A pallet changer's shuttle arm carries two 16 mm hook shafts side by side, and three lugs in a row, 843 mm from first to last, serve as their bearings. Each stands on the arm's 30 mm wide top; measured from there, the shafts' axes lie 44 mm up and 20 mm either side of the middle, and the pallets' undersides pass 65 mm up. The shafts turn 90° at each change of hooks, and the hooks lean on the outer lugs' faces with the shuttle's full thrust along the shafts, 1.3 kN and at peak 3.9 kN; coolant drips on them, and the shop needs 360 lugs a year.

The lug is a flat T of 15 mm S235 plate, cut by laser. Its stem is 30 mm wide like the arm it is welded to, and its head is 66 mm wide to hold both shafts.

Thickness follows from the peak thrust on one lug. The pallet pushes the hook above its shaft, so the hook may bear on the lug's top edge, 57 mm up. The stem's foot then bends with 3900 x 57 / (30 x 15² / 6) = 198 MPa. The thrust also acts 20 mm off the middle and twists the stem, which adds 3900 x 20 / (0.246 x 30 x 15²) = 47 MPa of shear. Together they make √(198² + 3 x 47²) = 214 MPa, under the 235 MPa at which S235 yields. A 10 mm plate would see 445 MPa from bending alone and bend over.

The head is 26 mm high, so its top passes 8 mm under the pallets and about 5 mm of steel remains round each hole. Its flat sides serve as thrust faces for the hooks, so no separate collars are needed.

The holes are 16.1 mm, reamed through all three lugs once they are welded to the arm. The model shows them finished: the laser must cut them at 15 mm, and a guided core drill brings them into line before the reamer. Welding pulls the lugs out of line, and over 843 mm the shafts would then bind.

The model, in build123d:

```python
"""Hook lug. z = 0 at the shafts' axes, 44 above the arm's top; x runs along the shafts, from one face of the lug."""

import math
from functools import cache
from build123d import *

TABLE_Z = 800
PALLET_Z, PALLET_LIFT = TABLE_Z + 46, 4  # the pallet's underside when clamped on the table, and how far it is lifted to travel
LANE_Z = PALLET_Z + PALLET_LIFT
SHUTTLE_ARM_Z = (740, 785)
HOOK_Y = 20
HOOK_Z = LANE_Z - 21
HOOK_T = 15
HOOK_SHAFT_D = 16
ADD = Mode.ADD
CUT = Mode.SUBTRACT
RIGHT = (1, 0, 0)
BACK = (0, 1, 0)
UP = (0, 0, 1)
SIDES = (-1, 1)
WAY = {"X": RIGHT, "Y": BACK, "Z": UP}


def across(axis, at):
    """The sketch plane square to an axis. Its coordinates are y, z for X; x, z for Y; x, y for Z."""
    return {"X": Plane.YZ.offset(at), "Y": Plane.XZ.offset(-at), "Z": Plane.XY.offset(at)}[axis]


def either(*offsets, about=0):
    return [about + s * v for v in offsets for s in SIDES]


def outline(points):
    """A face within the corners (u, v), rounded where a radius follows."""
    if sum(p[0] * q[1] - q[0] * p[1] for p, q in zip(points, [*points[1:], points[0]])) < 0:
        points = points[::-1]
    corners, turns = [Vector(p[0], p[1]) for p in points], []
    for k, corner in enumerate(corners):
        r = points[k][2] if len(points[k]) > 2 else 0
        a, b = (corners[k - 1] - corner).normalized(), (corners[(k + 1) % len(corners)] - corner).normalized()
        half = math.radians(a.get_angle(b)) / 2
        turns.append([corner + a * (r / math.tan(half)), corner + (a + b).normalized() * (r / math.sin(half) - r), corner + b * (r / math.tan(half))] if r else [corner])
    edges = []
    for turn, after in zip(turns, [*turns[1:], turns[0]]):
        if len(turn) == 3:
            edges.append(Edge.make_three_point_arc(*turn))
        if (turn[-1] - after[0]).length > 1e-6:
            edges.append(Edge.make_line(turn[-1], after[0]))
    return Face(Wire(edges))


def prism(axis, span, *outlines, mode=ADD):
    """Extrudes outlines along an axis, over the span."""
    extrude([across(axis, min(span)) * outline(o) for o in outlines], max(span) - min(span), dir=WAY[axis], mode=mode)


def rod(axis, span, d, *centres, mode=ADD):
    """Round bosses or holes along an axis."""
    discs = [across(axis, min(span)) * Pos(*c) * Face(Wire.make_circle(d / 2)) for c in centres or [(0, 0)]]
    extrude(discs, max(span) - min(span), dir=WAY[axis], mode=mode)


def lug_outline(low, high):
    half = [(15, SHUTTLE_ARM_Z[1] - HOOK_Z), (15, low, 3), (HOOK_Y + 13, low, 3), (HOOK_Y + 13, high, 3)]
    return half + [(-p[0], *p[1:]) for p in half[::-1]]


@cache
def make_hook_lug():
    with BuildPart() as lug:
        prism("X", (0, HOOK_T), lug_outline(-13, 13))
        rod("X", (0, HOOK_T), HOOK_SHAFT_D + 0.1, *[(y, 0) for y in either(HOOK_Y)], mode=CUT)
    return lug.part


result = make_hook_lug()
```
